The third reduction of a model-aircraft servo needs its large wheel. Heights are from the wheel's lower face.

- Driving pinion: 8 teeth, module 0.3, shift +0.5, 20° pressure angle, at 7.05 mm centres, toothed from below the datum to 1.95. Tooth force is 56 N at stall.
- The wheel is fixed to a steel pinion of 12 teeth, module 0.4, shift +0.7. Their lower 1.75 mm is turned to 5.4 mm diameter, and enters from above.
- A 4.5 mm shaft stands 8.4 mm from the axis, beside the rim. Side walls are 6.25 mm from the axis.
- The output wheel turns above, from height 2.0. Another wheel turns below, its top at -0.2.
- Speed is about 260 rpm, greased.

With 8 teeth on the pinion, the centres give 39 here, shifted by -0.5. The tip circle is 12.0 mm, so the rim passes the neighbouring shaft with 8.4 - 2.25 - 6.0 = 0.15 mm to spare.

The face is 1.75 mm, which leaves 0.25 mm under the output wheel. Over that face, 56 N gives 56 / (1.75 x 0.3) = 107 MPa before any tooth-form factor. That is a load for steel, so the wheel is case-hardened 16MnCr5.

It is a plain disc, since the pinion's seat is as long as the face is wide. The hole is broached to the pinion's 12 teeth and carries 328 mN m at only about 15 MPa. Steel on steel needs less grip, so it is 0.02 mm tight over the tips. A countersink on top leads the pinion in.

The model, in build123d:

```python
"""Third wheel."""

import math
from build123d import *

MESH_3 = (0.3, 8, 39, 0.5)
MESH_4 = (0.4, 12, 30, 0.7)
TOPPING = 0.1  # pinions are shifted out and topped, wheels are shifted in
PRESSURE_ANGLE, BACKLASH = 20, 0.01  # with the play of pin and journals, 0.7 degrees of lash at the horn


def pinion(mesh):
    return mesh[0], mesh[1], mesh[3]


def wheel(mesh):
    return mesh[0], mesh[2], -mesh[3]


def tip_d(gear):
    module, count, shift = gear
    return module * (count + 2 + 2 * shift) - (TOPPING if shift > 0 else 0)


def root_d(gear):
    module, count, shift = gear
    return module * (count - 2.5 + 2 * shift)


END_PLAY = 0.1
STEEL_GRIP = 0.02
SINK_ANGLE = 120
THIRD_FACE = 1.75
THIRD_SEAT_D = 5.4


def polar(r, angle, x=0.0):
    return x + r * math.cos(math.radians(angle)), r * math.sin(math.radians(angle))


def teeth(gear, z=0.0, top=None, backlash=BACKLASH):
    """Involute outline at height z with a tooth on +X; top: the diameter that its tips are turned to."""
    module, count, shift = gear
    alpha = math.radians(PRESSURE_ANGLE)
    pitch = module * count / 2
    base, root, tip = pitch * math.cos(alpha), root_d(gear) / 2, (top or tip_d(gear)) / 2
    thick = module * (math.pi / 2 + 2 * shift * math.tan(alpha)) - backlash

    def half(r):
        roll = math.acos(base / max(r, base))
        return math.degrees(thick / 2 / pitch + math.tan(alpha) - alpha - math.tan(roll) + roll)

    radii = [root + (tip - root) * k / 4 for k in range(5)]
    step, edges = 360 / count, []
    for k in range(count):
        mid = k * step
        rise = [Vector(*polar(r, mid - half(r)), z) for r in radii]
        fall = [Vector(*polar(r, mid + half(r)), z) for r in radii[::-1]]
        edges += [
            Edge.make_spline(rise),
            Edge.make_three_point_arc(rise[-1], (*polar(tip, mid), z), fall[0]),
            Edge.make_spline(fall),
            Edge.make_three_point_arc(fall[-1], (*polar(root, mid + step / 2), z), (*polar(root, mid + step - half(root)), z)),
        ]
    return Face(Wire(edges))


def countersink(d, z, way, angle=90):
    """The cone that a spot drill leaves, d across at height z."""
    return Solid.make_cone(d / 2, 0, d / 2 / math.tan(math.radians(angle / 2)), Plane((0, 0, z), z_dir=(0, 0, way)))


def wheel_seat(gear, seat_d, grip):
    """The broached hole that is pressed onto a pinion's turned-down teeth."""
    return teeth(gear, top=seat_d - grip)


with BuildPart() as part:
    extrude(teeth(wheel(MESH_3)), THIRD_FACE)
    extrude(wheel_seat(pinion(MESH_4), THIRD_SEAT_D, STEEL_GRIP), THIRD_FACE, mode=Mode.SUBTRACT)
    add(countersink(THIRD_SEAT_D + END_PLAY, THIRD_FACE, -1, SINK_ANGLE), mode=Mode.SUBTRACT)

result = part.part
```
